In a draw-out circuit breaker a sliding screen covers six live openings once the breaker is isolated. Datum: x from the middle pole, z up from the lower openings' centre line.

- Openings 84 x 34 at x 0 and ±115, z 0 and 112. Bars 80 x 30 pass through their centres when the screen is up.
- It drops to close. Guide studs, 5.5 in diameter, stand at x ±57.5, z 90 and 152, with 2.3 mm between the wall and their heads.
- Two springs pull down from x ±57.5, z −32. They are 94 long and pull about 9 N each with the screen up.
- Lifting arms, 3 thick and 6 high, cross its plane at x ±191.5. Raised, their top edge is at z 220; they fall about 37.
- Side walls stand at x ±199.5.
- With the screen up, a steel finger on each side of the breaker passes through its plane at x ±177 to ±180, z 163 to 188.
- Rails, guides and gears cross its plane beyond x ±183, up to z 68.
- 690 V behind it, 8 kV impulse.
- Yearly need: 2,000.

One flat sheet can serve both rows: its lower edge clears the lower bars while three windows clear the upper ones. It is routed from 2 mm G10 laminate, which insulates, stays flat and fits the 2.3 mm gap. Routing needs no die for 2,000 pieces.

Raised, the lower edge is at z 17, 2 mm above the lower bars. The windows are 84 x 35. A drop of 36 mm, the height of an opening plus 2, brings the lower edge 2 mm below the lower openings and the windows' top edge 2 mm below the upper ones. Six openings are then covered by one movement.

Four slots 6.1 wide guide it on the 5.5 mm studs. An ear on each side reaches out to x 198.5, with a slot 6.4 wide for its lifting arm. Between the ear and the sheet, a notch from x 172 to 183, open below and reaching up to z 191, lets the breaker's finger through. Lifted at both ends, the wide sheet can't cock on its studs. Two countersunk holes at z 66 take riveted posts for the springs.

The model, in build123d:

```python
"""Shutter, drawn raised. A lever lifts each of its ears, so that it can't cock on its studs.
Heights count from 110 below the lower openings' centre line, and the sheet's front face is y = 0."""

from math import atan2, cos, degrees, dist, radians, sin, tan
from build123d import *

def polar(centre, radius, angle):
    return (centre[0] + radius * cos(radians(angle)), centre[1] + radius * sin(radians(angle)))


def bearing(a, b):
    return degrees(atan2(b[1] - a[1], b[0] - a[0]))


SIDES = (-1, 1)  # left, right
FRONT = (0, -1, 0)
CUT = Mode.SUBTRACT
POST_NECK = 2.4
SPIGOT_D = 3
SPIGOT_SUNK = 0.8
SHOULDER_D = 5.5
POLE_PITCH, LOWER_Z, ROW_PITCH = 115, 110, 112
POLES = (-POLE_PITCH, 0, POLE_PITCH)
WALL_X = POLE_PITCH / 2
UPPER_Z = LOWER_Z + ROW_PITCH
BAR_W = 80
BAR_T = 30
FRAME_X = 172
SHUTTER_Y, SHUTTER_LIFT, SHUTTER_OVER, SHUTTER_SPRING = 298.7, 36, 3, 94
SHUTTER_STUDS = [(s * WALL_X, z) for s in SIDES for z in (200, 262)]
FRAME_POSTS = [(s * WALL_X, 78) for s in SIDES]
SHUTTER_POSTS = [(x, z + SHUTTER_SPRING + (SHOULDER_D + POST_NECK) / 2) for x, z in FRAME_POSTS]
SHUTTER_PIVOT, SHUTTER_LEVER_X, SHUTTER_SWING = (269, 308), 191.5, 30.5  # the right lever


def outline(*points, r=0):
    """A polygon whose corners are rounded by r, or by a point's third number."""
    clockwise = sum((b[0] - a[0]) * (b[1] + a[1]) for a, b in zip(points, points[1:] + points[:1])) > 0
    with BuildSketch() as s:
        Polygon(*[p[:2] for p in (points[::-1] if clockwise else points)], align=None)
        for radius in {p[2] if len(p) > 2 else r for p in points} - {0}:
            corners = [p for p in points if (p[2] if len(p) > 2 else r) == radius]
            fillet([v for v in s.vertices() if any(dist((v.X, v.Y), p[:2]) < 1e-4 for p in corners)], radius)
    return s.sketch


def rect(u0, u1, v0, v1, r=0):
    return outline((u0, v0), (u1, v0), (u1, v1), (u0, v1), r=r)


def pads(points, width, height, r=0):
    with BuildSketch() as s, Locations(*points):
        RectangleRounded(width, height, r) if r else Rectangle(width, height)
    return s.sketch


def discs(points, d):
    with BuildSketch() as s, Locations(*points):
        Circle(d / 2)
    return s.sketch


def slot(a, b, width):
    with BuildSketch() as s, Locations(((a[0] + b[0]) / 2, (a[1] + b[1]) / 2)):
        SlotCenterToCenter(dist(a, b), width, rotation=bearing(a, b))
    return s.sketch


def prism(plane, sketch, length, mode, taper):
    if not taper:
        return extrude(plane * sketch, length, mode=mode)
    drafted = extrude(sketch, abs(length), taper=taper, mode=Mode.PRIVATE)
    return add(plane * (drafted if length > 0 else drafted.mirror(Plane.XY)), mode=mode)


def along_y(sketch, y0, y1, mode=Mode.ADD, taper=0):
    """Extrudes a sketch in (x, z)."""
    return prism(Plane.XZ.offset(-y0), sketch, y0 - y1, mode, taper)


def rivet_cone(mouth, way, mode=Mode.ADD):
    """The head of a riveted post, or its countersink."""
    return add(Solid.make_cone(SPIGOT_D / 2 + SPIGOT_SUNK, SPIGOT_D / 2, SPIGOT_SUNK, Plane(mouth, z_dir=way)), mode=mode)


low = LOWER_Z + BAR_T / 2 + 2
rest = SHUTTER_PIVOT[1] + (SHUTTER_Y + 2 - SHUTTER_PIVOT[0]) * tan(radians(SHUTTER_SWING)) + 3 / cos(radians(SHUTTER_SWING))
right = [(FRAME_X, low), (FRAME_X, 301), (183, 301), (183, 274), (198.5, 274), (198.5, 338), (160, 338), (130, 310)]  # the right ear
with BuildPart() as p:
    along_y(outline(*right, *[(-x, z) for x, z in right[::-1]], r=2), 0, 2)
    along_y(pads([(x, UPPER_Z - 0.5) for x in POLES], BAR_W + 4, BAR_T + 2 + SHUTTER_OVER, 2), 0, 2, CUT)
    along_y(discs(SHUTTER_POSTS, SPIGOT_D), 0, 2, CUT)
    for s, (x, z) in zip(SIDES, SHUTTER_POSTS):
        along_y(rect(s * SHUTTER_LEVER_X - 3.2, s * SHUTTER_LEVER_X + 3.2, rest - SHUTTER_LIFT - 10, rest, 1.6), 0, 2, CUT)
        rivet_cone((x, 2, z), FRONT, CUT)
    for stud in SHUTTER_STUDS:
        along_y(slot(polar(stud, SHUTTER_OVER, -90), polar(stud, SHUTTER_LIFT - 0.3, 90), SHOULDER_D + 0.6), 0, 2, CUT)

result = p.part
```
